Design a holder that carries one arm of a control-radio antenna at the nose of a racing quadcopter.
- Datum: axis of a vertical post at the deck's upper face, mm.
- The post is 4 mm across and knurled. The holder goes on from above and rests on the deck.
- The deck ends 2.7 mm ahead of the post axis.
- The antenna's arm is horizontal and runs across the craft, 8.2 mm ahead of the post and 0.6 mm above the datum. It is 4 mm in diameter for 3 mm each side of the post, with a shoulder inboard.
- Free height above the deck: 8 mm.
- Load: 1.7 N from the antenna in a 100 g landing, plus knocks on its long rods. It should give rather than break.
- No tools or glue. 1,000 a year.

A holder that yields in a knock and grips without screws calls for a soft, tough plastic: TPU. Both bores are 3.8 mm, 0.2 mm under the 4 mm parts they hold.

The antenna lies almost level with the deck, so a full eye can't sit on top of it. The eye, 8 mm across, hangs 3.4 mm below the deck face and clears the deck's edge by 1.5 mm. A block 4.6 mm high carries it back to the post and rests on the deck, which sets the height. The wall is 2.1 mm round the antenna and at least 1.1 mm round the post.

The holder is 6 mm wide, the length of the antenna's plain part, so the shoulder seats on its inner face.

The bores cross at right angles. The eye lies in the mould's opening direction, and one side core forms the post bore.

The part in CadQuery (millimetres):

```python
"""Dipole holder. About the post's axis, standing on the main plate."""

import math

import cadquery as cq

HEAD_H = 1.1
PLATE_T, ARM_T = 1.5, 2.5
POST_D = 4
BELLY_Z = HEAD_H
ARM_Z = BELLY_Z + PLATE_T
MAIN_Z = ARM_Z + ARM_T
DECK_Z = MAIN_Z + PLATE_T
FRONT_POST = (12.25, -37.3)
GRIP = 0.2  # TPU bores are this much under what they hold
HOLDER_W, HOLDER_H, HOLDER_R, HOLDER_CHAMFER = 6, 4.6, 4, 1.5
DIPOLE_Y = -45.5
DIPOLE_Z = 7.2
TEE_ARM_D = 4

eye = (DIPOLE_Y - FRONT_POST[1], DIPOLE_Z - DECK_Z)
foot_y = eye[0] + math.sqrt(HOLDER_R**2 - eye[1] ** 2)  # where the round meets the plate

holder = (
    cq.Workplane("YZ")
    .moveTo(eye[0], HOLDER_H)
    .lineTo(HOLDER_W / 2, HOLDER_H)
    .lineTo(HOLDER_W / 2, 0)
    .lineTo(foot_y, 0)
    .threePointArc((eye[0] - HOLDER_R, eye[1]), (eye[0], HOLDER_H))
    .close()
    .moveTo(*eye)
    .circle((TEE_ARM_D - GRIP) / 2)
    .extrude(HOLDER_W / 2, both=True)
    .edges("|Z and >Y")
    .chamfer(HOLDER_CHAMFER)
    .cut(cq.Workplane("XY").circle((POST_D - GRIP) / 2).extrude(HOLDER_H))
)

result = holder
```
